Fixed axle for a camera dolly's idle wheel; the wheel turns on it, the axle doesn't turn.

All positions are from the wheel's mid-plane. Two side plates have their inner faces at ±27 mm. Each has a blind seat, 15.05 mm across and 2.3 mm deep, and a hole for an M6 countersunk screw that reaches 14 mm beyond the seat's nominal 2 mm floor. The hub holds two bearings of 15 mm bore, with 20.4 mm inner rings, lying at 5 to 14 mm on each side, and a loose spacer keeps them apart. A loose sleeve of 20 mm outside fills one side from bearing to plate. On the other side, some wheels have a brake with a 20.2 mm bore that must be centred on the axle.

If the dolly rocks onto one bogie, a wheel carries 510 N. Wheels are fitted from one side, and track water reaches everything. Order quantity: 240 a year.

Tightening the end screws should lock both inner rings and tie the plates together without pressing on the balls. A shoulder on one side does that, working against the loose sleeve on the other.

The axle is 58 mm long, so 2 mm of each end sits in a plate and the plates carry the wheel load directly instead of the screws. From -27 to -14 mm it is 20 mm across. That shoulder stops the first bearing, stays inside its inner ring and centres the brake where one stands on that side. The rest is 15 mm, so bearings, spacer and sleeve all go on from one end.

Each end is tapped M6, 16 mm deep, for the screw's 14 mm. At the bearings the bending moment is 255 N × 18.5 mm = 4.7 N m, about 15 MPa in the drilled section. Strength is no issue, so the choice is stainless steel 303 for the wet, turned from bright bar.

The model, in FreeCAD:

```python
"""Axle."""

import FreeCAD as App
import Part
from FreeCAD import Vector

B6002 = (15, 20.4, 32, 9)
WEB = 14
SHOULDER_D = 20
CHEEK = 27
AXLE_SEAT = 2

PITCH = {3: 0.5, 4: 0.7, 5: 0.8, 6: 1, 8: 1.25, 12: 1.75}


def tapped(d, depth):
    """A blind thread, with its core hole three pitches deeper."""
    core, floor = (d - PITCH[d]) / 2, -depth - 3 * PITCH[d]
    thread = Part.makeCylinder(d / 2, depth, Vector(0, 0, -depth))
    drill = Part.makeCylinder(core, -floor, Vector(0, 0, floor))
    tip = Part.makeCone(0, core, 0.36 * core, Vector(0, 0, floor - 0.36 * core))
    return thread.multiFuse([drill, tip]).removeSplitter()


def axle(inner):
    r, collar, end = B6002[0] / 2, SHOULDER_D / 2, CHEEK + AXLE_SEAT
    start = inner - AXLE_SEAT
    shaft = Part.makeCylinder(r, end - start, Vector(0, 0, start))
    shaft = shaft.makeChamfer(0.4, [e for e in shaft.Edges if isinstance(e.Curve, Part.Circle)])
    shoulder = Part.makeCylinder(collar, -WEB - inner, Vector(0, 0, inner))
    part = shaft.fuse(shoulder).removeSplitter()

    hole = tapped(6, 16)
    upper = hole.translated(Vector(0, 0, end))
    lower = hole.rotated(Vector(0, 0, 0), Vector(1, 0, 0), 180).translated(Vector(0, 0, start))
    return part.cut(upper).cut(lower)


result = axle(-CHEEK)
Part.show(result)
```
